Three supply wires meet three motor leads on this block, inside an earthed metal box: 200 V three-phase, a little over 1 A. It must not feed a fire.

From the centre of the lead hole, with heights from the box's floor:
- Fixing: M4 threads in the floor, 11 mm forward and 21 mm to each side.
- Box screws: 8 mm heads, 4 mm high, 21 mm forward and 21 mm to each side. They must stay reachable.
- Side walls at 25.6 mm, front wall at 38.6 mm, lid 39.5 mm up.
- Each pole takes an M4 brass insert, heat-set, with a 5.8 × 7 mm shank and an 8 × 1 mm head. Ring lugs 0.8 mm thick, a 0.9 mm spring washer and a pan head, 8 mm across and 3.1 mm high, go on top.

The air may carry acid fumes. Please plan for 6,000 a year.

The block holds live brass a few millimetres from an earthed floor, so it is moulded in flame-retardant PBT with 30% glass, which stays stiff under the screws.

The poles are 10.5 mm apart. Barriers 1.6 mm thick at the foot leave 9 mm for the 8 mm heads. Without them, neighbouring inserts would be 2.5 mm apart over a flat surface. The barriers rise 8 mm above that surface and stretch the path between inserts to about 18 mm over their tops, but only a little over 8 mm round their ends. Every pole in use has two lugs under its screw, the motor lead's and the supply wire's, so the screw heads reach 6.6 mm above the surface. Barriers 6 mm high would end 0.6 mm below them and leave the live heads only about 3 mm apart over the barriers, with nothing in hand at 200 V in acid fumes. At 8 mm they end 1.4 mm above the heads, and the way over them is more than 5 mm. The outer two run on backward, between the lugs and the earthed fixing screws.

The body is 33.1 mm wide and passes between the heads of the box screws with 0.45 mm on each side. The fixing ears sit further back, also clear of those heads.

The insert holes are 5.6 mm wide, so the brass melts its way in. They are 8 mm deep, 1 mm more than the shank, for displaced plastic. Below them 2 mm of solid plastic insulates the floor.

CAD program (build123d, mm):

```python
"""Terminal block. Three poles between barriers; the outer two run on between the lugs and the fixing screws."""

from build123d import *

M4_CLEAR = 4.5
INSERT = (5.8, 7, 8, 1)
BLOCK_AT = -21
BLOCK_EARS = (-11, 42)
BLOCK_T = 3
BLOCK_H = 10
POLE_PITCH = 10.5
DOWN = (Align.CENTER, Align.CENTER, Align.MAX)
CUT = Mode.SUBTRACT
EAR_PLACES = [Pos(BLOCK_EARS[0], side * BLOCK_EARS[1] / 2) for side in (-1, 1)]
POLE_PLACES = [Pos(BLOCK_AT, k * POLE_PITCH, BLOCK_H) for k in (-1, 0, 1)]

with BuildPart() as block:
    with BuildSketch():
        with Locations((BLOCK_AT, 0)):
            Rectangle(12, 3 * POLE_PITCH + 1.6)
        with Locations((BLOCK_EARS[0], 0)), GridLocations(0, BLOCK_EARS[1] - 5, 1, 2):
            RectangleRounded(11, 13, 2)
        with Locations(EAR_PLACES):
            Circle(M4_CLEAR / 2, mode=CUT)
    extrude(amount=BLOCK_T)
    with BuildSketch(Plane.XY.offset(BLOCK_T)):
        for length, pitch in ((12, POLE_PITCH), (21, 3 * POLE_PITCH)):
            with Locations((BLOCK_AT - 6, 0)), GridLocations(0, pitch, 1, 2):
                Rectangle(length, 1.6, align=(Align.MIN, Align.CENTER))
    extrude(amount=BLOCK_H + 5, taper=0.6)  # the barriers end above the screw heads, with two lugs under each
    with BuildSketch(Plane.XY.offset(BLOCK_T)):
        with Locations((BLOCK_AT, 0)):
            Rectangle(10, 3 * POLE_PITCH)
    extrude(amount=BLOCK_H - BLOCK_T, taper=0.6)
    with Locations(POLE_PLACES):
        Cylinder(INSERT[0] / 2 - 0.1, INSERT[1] + 1, align=DOWN, mode=CUT)

result = block.part
```
